Inside each weft nozzle of an air-jet loom, a hollow needle leads the yarn into the air stream. Depths are in mm from the nozzle's rear face, which is 16 across.
- Nozzle bore: 10.4 wide to depth 3 (its first 1 flares to 11.1 at the rear face, to let the O-ring in), thread M10 x 1 from 3 to 13, air chamber 9 wide from 13 to 26, then a short cone to a throat 3.5 wide from 27 on.
- An O-ring 8 x 1.5 seals in the 10.4 bore.
- Air at up to 7 bar enters the chamber through a 5 port at depth 16. It must leave through the throat only, as an even ring of about 3 mm² round the yarn, and must draw the yarn in.
- Cotton yarn about 0.5 thick is threaded from behind.
- The depth must be right without measuring.
- Damp, warm air with lint.
- Each loom has eight; 400 looms a year make 3,200.

The throat sets the tip. At 2.9 mm diameter in a 3.5 bore, the gap is 0.3 all round, or π/4 x (3.5² − 2.9²) = 3.0 mm². The tip ends at depth 34, 7 inside the throat. If it ended in the chamber, the pressure there would blow the yarn back out.

So thin a gap must be even, so thread and tip are turned in one chucking. Stainless steel 303 cuts freely and resists the damp air.

Past the air port the needle is only 6 thick. That leaves 35 mm² in the chamber, over ten times the throat's ring, so it hardly slows the air.

A neck 8 in diameter and 3 long carries the O-ring, squeezing its 1.5 cord into 1.2. The 14 head stops on the nozzle's rear face and so fixes the depth, as long as it stays tight. If it were smooth and round, no spanner could grip it, and it could shake loose. So it has two flats 12 apart, running 6 from its rear end, by which a spanner tightens it. The 2 in front of them stay round, which keeps the stop's face whole.

The yarn's way flares to 8 at the mouth for threading, runs at 4, and narrows to 2 in the tip, whose wall is 0.45.

The part in CadQuery (millimetres):

```python
"""Nozzle needle. x runs the way the yarn goes; the nozzle's rear face, depth 0, is at x = -32."""

import cadquery as cq

NOZZLE_BACK = -32
NOZZLE_THREAD = (-29, -22)
HEAD_FLATS = (12, 6)  # for a spanner: distance apart, length from the head's rear end

start, end = NOZZLE_THREAD
profile = [
    (-40, 4),
    (-40, 7),
    (NOZZLE_BACK, 7),
    (NOZZLE_BACK, 4),
    (start, 4),
    (start, 5),
    (end - 0.7, 5),  # M10 x 1
    (end, 4.3),
    (end, 3),
    (-12, 3),
    (-6, 1.45),
    (2, 1.45),
    (2, 1),
    (-12.6, 1),
    (-13, 2),
    (-38, 2),
]

needle = cq.Workplane("XY").polyline(profile).close().revolve(360, (0, 0, 0), (1, 0, 0))

across, length = HEAD_FLATS
beside_flats = [(s * (across / 2 + 5), 0) for s in (-1, 1)]
waste = cq.Workplane("YZ", origin=(profile[0][0], 0, 0)).pushPoints(beside_flats).rect(10, 20).extrude(length)

result = needle.cut(waste)
```
